A rotary fuse switch hangs from the roof of a steel tap-off box. This part closes the rear of its housing stack and carries the shaft's rear bearing. Datum: shaft axis, x right and z up seen from the front, y back from the stack's rear face; mm.

- Stack: M4 tie rods at x, z = −35, −35 and 35, 45.
- Bearing: 16 mm plastic journal on the axis.
- Spring post: 7 mm stem at 0, 42. The spring pulls 180 N at y 20.5; its other end pulls on the shaft.
- Roof: z 58.5, M4 studs at x −22 and 41, y 20. The switch must adjust 0.7 mm either way in y.
- Two 4 mm hook bars slide along y at x 2.5 and 54, lower edges at z 50.5.
- Touch shield: rests at x 66, M4 screw at y 12.5, z −5.
- Room: a rotor plate turns from y 2.25, within 45.5 mm radius; rear wall at y 29.
- Indoors, dry; 3,000 a year.

The bearing, spring post, roof studs and shield lie in three planes, so I fold one 2 mm S355 sheet, laser-cut and zinc plated. At 3,000 a year this needs no press tool.

- **Plate:** 2 mm leaves 0.25 mm before the rotor plate. Post and bearing sit in the same plate, 42 mm apart. The spring pulls one towards the other, so most of its 180 N closes within the plate and doesn't reach the roof studs.
- **Bearing hole:** 16.2 mm for the 16 mm journal.
- **Ears:** two, 14 mm wide, fold back under the roof. Their slots are 4.5 × 5.5 mm, which lets the switch shift 0.75 mm either way along the shaft before the nuts are tightened.
- **Hook bars:** open notches 4.6 mm wide guide the 4 mm bars at the sides and carry their lower edges.
- **Side flap:** it takes a pressed M4 nut for the shield.

Bends have a 3 mm inside radius, and the ear slots start 12 mm beyond them.

CAD program (build123d, mm):

```python
"""Rear bracket. The origin is on the shaft axis at the middle of the stack: the brief's y = 0 is y = 72.5 here."""

from build123d import *

CUT = Mode.SUBTRACT
M4_CLINCH = 5.4
HEIGHT = 108
SHEET = 1.5
CEILING = HEIGHT - SHEET
PITCH = 29
BARS_X = (-14, 37.5)
BAR_T = 4
BAR_Z = (98.5, CEILING - 0.5)
SHAFT_X = -16.5
SHAFT_Z = 48
HALF = 40
FIN = 66
STACK = 2.5 * PITCH
RODS = [(-35, -35), (35, 45)]
DOG_D = 14.4
PLATE = 2
EARS_X = (-22, 41)
EAR_Y = 92.5
EAR_W = 14
ANCHOR = 42
POST_STEM = 7
BUSH_D = 16
SHIELD_SCREW = (85, -5)
TETHER_Z = -14


def rect(x0, y0, x1, y1):
    return [(x0, y0), (x1, y0), (x1, y1), (x0, y1)]


def centred(x, y, w, h):
    return rect(x - w / 2, y - h / 2, x + w / 2, y + h / 2)


def raised(sketch, z0, z1, draft=0, mode=Mode.ADD, on=Plane.XY, blend=0):
    """Extrudes a sketch from z0 to z1, narrowing by the draft, its far edges rounded by the blend."""
    solid = Solid.extrude_taper(sketch.face(), (0, 0, abs(z1 - z0)), draft) if draft else Solid.extrude(sketch.face(), (0, 0, abs(z1 - z0)))
    if blend:
        solid = solid.fillet(blend, solid.edges().group_by(Axis.Z)[-1])
    add(on.offset(z0) * (solid if z1 > z0 else solid.mirror(Plane.XY)), mode=mode)


def pad(points, z0, z1, r=0, **how):
    """A boss or pocket with this outline and corner radius."""
    with BuildSketch() as s:
        Polygon(*points)
        if r:
            fillet(s.vertices(), r)
    raised(s.sketch, z0, z1, **how)


def pegs(places, d, z0, z1, **how):
    """Round bosses or holes."""
    for place in places:
        with BuildSketch() as s, Locations(place):
            Circle(d / 2)
        raised(s.sketch, z0, z1, **how)


def folded(points, t, z0, z1, on, radii=None):
    """Sheet to the left of these points; the inside radii are one thickness unless given."""
    line = [Vector(point) for point in points]
    normals = [Vector(0, 0, 1).cross(b - a).normalized() for a, b in zip(line, line[1:])]
    turns = list(zip(normals[:1] + normals, normals + normals[-1:]))
    other = [point + (a + b) * t / (1 + a.dot(b)) for point, (a, b) in zip(line, turns)]
    with BuildSketch() as s:
        Polygon(*line, *reversed(other))
        for k, r in enumerate(radii or [t] * (len(line) - 2), 1):
            left = turns[k][0].cross(turns[k][1]).Z > 0
            for corner, outside in ((line[k], left), (other[k], not left)):
                fillet(s.vertices().sort_by_distance(corner)[0], r + t * outside)
    raised(s.sketch, z0, z1, on=on)


s = 1

y, top = s * STACK, CEILING - SHAFT_Z
through = dict(z0=-y, z1=-y - s * PLATE, on=Plane.XZ)
with BuildPart() as p:
    pad(rect(-HALF - 1, -HALF - 1, FIN - 3 * PLATE, top - 3 * PLATE), r=1.5, **through)
    pad(centred(BARS_X[0] - SHAFT_X, top - 7, 16, 6), r=1, **through)
    for x in BARS_X:  # guides for the hook bars
        pad(centred(x - SHAFT_X, top, BAR_T + 0.6, 2 * (CEILING - BAR_Z[0])), r=0.25, mode=CUT, **through)
    for x in EARS_X:
        folded([(s * (EAR_Y + 5.5), top), (y, top), (y, HALF)][::s], PLATE, x - EAR_W / 2, x + EAR_W / 2, Plane.YZ, [1.5 * PLATE])
        pad(centred(x, s * EAR_Y, 4.5, 5.5), top - PLATE, top, r=2.2, mode=CUT)  # slots let the switch shift along y before the nuts are tightened
    folded([(HALF, y), (FIN, y), (FIN, s * (SHIELD_SCREW[0] + 7))][::s], PLATE, SHIELD_SCREW[1] - 14, SHIELD_SCREW[1] + 14, Plane.XY, [1.5 * PLATE])
    pegs([(s * SHIELD_SCREW[0], SHIELD_SCREW[1])], M4_CLINCH, FIN - PLATE, FIN, mode=CUT, on=Plane.YZ)
    pegs(RODS, 4.3, mode=CUT, **through)
    pegs([(0, 0)], (BUSH_D if s > 0 else DOG_D) + 0.2, mode=CUT, **through)
    if s > 0:
        pegs([(0, ANCHOR)], POST_STEM + 0.2, mode=CUT, **through)
    else:
        pegs([(-SHIELD_SCREW[0], TETHER_Z)], 3, FIN - PLATE, FIN, mode=CUT, on=Plane.YZ)

result = p.part
```
